A proximity switch in a gripper's floor, 5 mm across, must see steel at every position of a sliding jaw except the last half millimetre of its 6 mm opening stroke. The target sits in a dovetail in the jaw's underside: 4.5 mm high, 8.8 mm wide at the mouth and 14 mm at the top, flanks at 60°, inside corners R0.5, open at the jaw's outer end and closed by a round end centred 8.3 mm in. Measured from that outer end, the switch's centre is 9.8 mm in when the jaw is open and 3.8 mm in when it is closed; an M3 lock screw comes through one flank, 2.3 mm in and 2.5 mm above the underside, and the fitter must be able to set the target's depth from outside with a hexagon key. It carries no load, and 1,500 are needed a year.

The switch works on steel, and the piece is small and tapped, so it is milled from free-cutting 11SMnPb30 flat bar and blackened.

It is 9 mm long and sits 0.4 mm inside the jaw's end. Its inner edge is then 9.4 mm in, and it leaves the switch's centre in the last 0.4 mm of opening. With the jaw closed, it still covers the switch's full width.

Only one side follows the dovetail's 60° flank. The other is a plain upright face on which the lock screw bears, pushing the slanted side on to the opposite flank, which holds the cam up. The slanted side is cut off 5.6 mm from the middle, well clear of the slot's rounded corner.

An M2.5 thread runs through it lengthwise. A long set screw in it rests against the slot's round end and sets the depth. The inner end narrows at 45° to 6 mm, so the cam can go about 1 mm deeper before it touches.

CAD program (build123d, mm):

```python
"""Switch cam, as it lies in the jaw.

x points outward from the cam's outer end, which lies 0.4 mm inside the jaw's; z = 0 is the jaw's underside.
"""

import math
from build123d import *

EDGE = 0.3  # chamfer of the inner end's upper and lower edges
DOVETAIL_W = 14
DOVETAIL_H = 4.5
DOVETAIL_ANGLE = 60
DOVETAIL_MOUTH = DOVETAIL_W - 2 * DOVETAIL_H / math.tan(math.radians(DOVETAIL_ANGLE))
CAM_RIGHT = 5.6
CAM_L = 9
CAM_PLAY = 0.05
CAM_NOSE = 6  # width of the inner end, which fits the round end of the dovetail
CAM_LEFT = (DOVETAIL_MOUTH - CAM_PLAY) / 2  # the flat on which the lock screw bears
ADJUSTER_M, ADJUSTER_Z = 2.5, 2.3


def cam_outline():
    """Corners of the cam's section: half a dovetail with its tip cut off, and a flat for the lock screw."""
    rise = math.tan(math.radians(DOVETAIL_ANGLE))
    low, high = CAM_PLAY, DOVETAIL_H - CAM_PLAY
    return [(-CAM_LEFT, low), (CAM_LEFT, low), (CAM_LEFT, high), (-CAM_RIGHT, high), (-CAM_RIGHT, low + (CAM_RIGHT - CAM_LEFT) * rise)]


length = CAM_L

with BuildPart() as cam:
    with BuildSketch(Plane.YZ):
        Polygon(*cam_outline(), align=None)
    extrude(amount=-length)

    # Nose, which leads into the dovetail
    with BuildSketch():
        Polygon((-length, CAM_NOSE / 2), (-length, -CAM_NOSE / 2), (0, -CAM_NOSE / 2 - length), (0, CAM_NOSE / 2 + length), align=None)
    extrude(amount=DOVETAIL_H, mode=Mode.INTERSECT)
    chamfer(cam.faces().sort_by(Axis.X)[0].edges().filter_by(Axis.Y), EDGE)
    with Locations(Pos(0, 0, ADJUSTER_Z) * Rot(0, 90, 0)):
        Hole(ADJUSTER_M / 2)

result = cam.part
```
